- Job: one side of the fold in a cargo drone's arm. Two identical pieces meet face to face, the second turned end over end.
- Datum: centre of the joint face, x along the arm.
- Arm tube: 70 mm outside, its end 18 mm behind the face. Two M4 x 6 screws, 80 mm behind the face, one on top and one below, go through the sleeve's wall into 4.5 mm holes in the tube and clock it.
- Pins: 12 mm, lying across the arm in the joint plane, 53 mm above and 53 mm below the axis. The upper is the hinge and stays in; the lower is pulled by hand. One hole of each pair takes a bronze bush, 15 mm outside.
- Motion: the outer arm folds up 110 degrees, stops there, and is held by a 5 mm hand pin.
- Leads in a 34 mm conduit pass through the middle.
- Load: 900 N m in bending, lifting the outer arm.
- Outdoors, rain and grit. 800 a year.

The pins are 106 mm apart, so 900 N m puts 8.5 kN on each. To be its own mate, the piece has a fork on one side and a tongue on the other: a 29.7 mm tongue, and a 59 mm wide fork with a 30.3 mm slot. At the foot of the fork's lugs, 12.5 mm in from the pin, a section of about 29 x 17 mm sees 8.5 kN x 12.5 mm, or about 76 MPa in bending. That suits 7075-T6.

At 800 a year I saw blanks from an extruded profile, turn the sleeve and its 70.2 mm bore, and mill the lugs. The sleeve is 80 mm outside, and the tube is bonded into it over 92 mm. A 52 mm way with a bevelled mouth lets the conduit through.

A horn on the tongue lands on the mate's slot floor at 110 degrees, and the 5 mm catch holes then line up. Floor, horn and pin holes are milled in one set-up, because an as-extruded floor could leave those holes out of line.

The part in build123d (millimetres):

```python
"""Hinge half. Sleeve toward -x, fork above, tongue below. Turned end over end, it is its own mate, and the two meet face to face with the lock's holes in line."""

import math
from build123d import *

TUBE_D = 70
SOCKET_BORE = 70.2
SLEEVE_D = 80
LEAD_IN = 0.5
SLEEVE_L = 110
SLEEVE_PIN_X = 80
SHOULDER = 18
WAY_D = 52
WAY_EDGE = 3
RELIEF = (12, 1)  # at the lugs' roots: width, depth and radius
FLANGE_D = 92
BUTTRESS = (21, 44)  # the cone behind the flange: where it leaves the sleeve, its greatest radius
LUG_BACK = 18
LUG_R = 12
LUG_Z = 53
LUG_PLAY = 0.5
FORK_W = 59
FORK_GAP = 30.3
TONGUE_W = 29.7
HORN_HEEL = 4  # the horn's landing flat runs from here to the catch pin
CATCH_AT = (13, 7.5)  # the catch pin, which holds the folded arm: behind and below the hinge pin
CATCH_HOLE = 5.1
FOLD_ANGLE = 110
PIN_D = 12
BUSH_D = 15


def sin(a):
    return math.sin(math.radians(a))


def cos(a):
    return math.cos(math.radians(a))


def turned(x, y, a):
    return (x * cos(a) - y * sin(a), x * sin(a) + y * cos(a))


def tangents(circles):
    """A band drawn anticlockwise from circle to circle (x, y, radius): where it leaves each, where it meets the next, and its outward angle."""
    runs = []
    for (x, y, r), (u, v, s) in zip(circles, circles[1:]):
        out = math.degrees(math.atan2(v - y, u - x) - math.acos((r - s) / math.hypot(u - x, v - y)))
        runs.append(((x + r * cos(out), y + r * sin(out)), (u + s * cos(out), v + s * sin(out)), out))
    return runs


BELOW = (Align.CENTER, Align.CENTER, Align.MAX)
ABOVE = (Align.CENTER, Align.CENTER, Align.MIN)


def drilled(d, depth):
    """A hole down from each current location."""
    Cylinder(d / 2, depth, align=BELOW, mode=Mode.SUBTRACT)


def hull(circles):
    """What a band encloses that is drawn anticlockwise round the circles (x, y, radius)."""
    points = [p for *ends, _ in tangents([*circles, circles[0]]) for p in ends]
    with BuildSketch(mode=Mode.PRIVATE) as shape:
        Polygon(*dict.fromkeys(points), align=None)
        for x, y, r in circles:
            if r:
                with Locations((x, y)):
                    Circle(r)
    return shape.sketch


FLAT_Z = LUG_Z - LUG_R - LUG_PLAY  # in the fork it is the horn's stop, milled to 0.03 from the pins' holes, so that the catch pin goes in


def fork_circles():
    """The fork's outline, as (x, z, radius)."""
    return [(0, LUG_Z, LUG_R), (-LUG_BACK, LUG_Z, 0)]


def tongue_circles():
    """The tongue's outline. When the arm is folded its horn lands on the other half's flat, and the catch pin passes through the horn's nose."""
    nose, heel = turned(*CATCH_AT, -FOLD_ANGLE), turned(HORN_HEEL, LUG_R + LUG_PLAY, -FOLD_ANGLE)
    return [(-LUG_BACK, -LUG_Z, 0), (nose[0], nose[1] - LUG_Z, LUG_R + LUG_PLAY - CATCH_AT[1]), (heel[0], heel[1] - LUG_Z, 0), (0, -LUG_Z, LUG_R)]


CATCH_HOLES = [(-CATCH_AT[0], LUG_Z - CATCH_AT[1]), tongue_circles()[1][:2]]

fork, tongue = hull(fork_circles()), hull(tongue_circles())
with BuildPart() as half:
    with BuildSketch(Plane.YZ):
        Circle(SLEEVE_D / 2)
    extrude(amount=-SLEEVE_L)
    with BuildSketch(Plane.YZ):
        Circle(FLANGE_D / 2)
        Rectangle(FLANGE_D, 2 * FLAT_Z, mode=Mode.INTERSECT)
    extrude(amount=-BUTTRESS[0])
    with BuildSketch(Plane.XZ):
        add(fork)
        with Locations((0, LUG_Z)):
            Rectangle(BUTTRESS[0], LUG_Z - TUBE_D / 2 + 5, align=(Align.MAX, Align.MAX))
    extrude(amount=FORK_W / 2, both=True)
    with Locations((0, 0, FLAT_Z)):
        Box(4 * LUG_R, FORK_GAP, 3 * LUG_R, align=ABOVE, mode=Mode.SUBTRACT)
    with BuildSketch(Plane.XZ):
        add(tongue)
        with Locations((0, -LUG_Z)):
            Rectangle(BUTTRESS[0], LUG_Z - TUBE_D / 2, align=(Align.MAX, Align.MIN))
    extrude(amount=TONGUE_W / 2, both=True)
    with BuildSketch():
        Polygon((-BUTTRESS[0], SLEEVE_D / 2), (-LUG_BACK, BUTTRESS[1]), (-LUG_BACK, SLEEVE_D), (-BUTTRESS[0], SLEEVE_D), align=None)
    revolve(axis=Axis.X, mode=Mode.SUBTRACT)
    with BuildSketch(Plane.XZ):
        with Locations(*[(RELIEF[1], s * (LUG_Z - LUG_R - RELIEF[0] / 2)) for s in (1, -1)]):
            RectangleRounded(4 * RELIEF[1], RELIEF[0], RELIEF[1])
    extrude(amount=FLANGE_D, both=True, mode=Mode.SUBTRACT)
    with Locations(Plane.YZ):
        CounterSinkHole(WAY_D / 2, WAY_D / 2 + WAY_EDGE, SLEEVE_L, 90)
    with Locations(Plane.YZ.offset(-SHOULDER)):
        drilled(SOCKET_BORE, SLEEVE_L)
    chamfer(half.edges().group_by(Axis.X)[0], LEAD_IN)
    with BuildSketch(Plane.XZ):
        with Locations((0, LUG_Z)):
            Circle(PIN_D / 2)
        with Locations((0, -LUG_Z)):
            Circle(BUSH_D / 2)
        with Locations(*CATCH_HOLES):
            Circle(CATCH_HOLE / 2)
    extrude(amount=FORK_W, both=True, mode=Mode.SUBTRACT)
    with Locations(*[Rot(a, 0, 0) * Pos(-SLEEVE_PIN_X, 0, SLEEVE_D / 2) for a in (0, 180)]):
        drilled(4, 10)

result = half.part
```
